Please design the plain rail of our dispensing cell's base frame. One design has to serve six places in each cell, so 240 a year. Two rails join the corner posts near the floor, at front and rear. Two join them at the sides, level with the deck's top. Two run front to back under the deck, 440 mm either side of the middle, between cross rails.

In every place the faces it joins are flat, parallel and 1,117.6 mm apart. Posts and cross rails are 76.2 mm square, and the rail should lie flush with them. The worst place is under the deck, where one side of the gantry bears on the rail with up to 1.5 kN. The frame is indoors, and it must not creep or rattle when the gantry stops hard.

All six places have the same gap, so one length of 1,117.6 mm with two square saw cuts does for all. I take 76.2 mm square tube in S235, which lies flush with the posts and can be welded to them all round.

The wall is 4.76 mm. With 1.5 kN at mid-span and the ends taken as free to tilt, the moment is 1,500 x 1,118 / 4 = 419 N m. That gives about 15 MPa and a sag of 0.19 mm. Stiffness under the gantry is what the wall buys; strength is ample.

Welding closes both ends. A 6.6 mm hole in the middle of one face lets the hot air out, so that it doesn't blow through the last of the weld. The rail has no other holes, which keeps it the same whichever way round it is laid.

The part in OpenSCAD (millimetres):

```openscad
// Base rail.

$fn = 96;

TUBE = 76.2;
TUBE_WALL = 4.763;
HALF = 635;  // centre to the frame's outer faces
SPAN = 2 * (HALF - TUBE);
VENT = 6.6;
eps = 0.01;

module rounded_square(size, radius) {
    offset(r = radius)
        square(size - 2 * radius, center = true);
}

module box_tube(size, wall, length) {
    linear_extrude(height = length, center = true)
        difference() {
            rounded_square(size, 2 * wall);
            rounded_square(size - 2 * wall, wall);
        }
}

module frame_rail(size, wall) {
    difference() {
        box_tube(size, wall, SPAN);
        // vents the welded tube
        translate([0, -size / 2 - eps, 0])
            rotate([-90, 0, 0])
                cylinder(d = VENT, h = wall + 2 * eps);
    }
}

frame_rail(TUBE, TUBE_WALL);
```
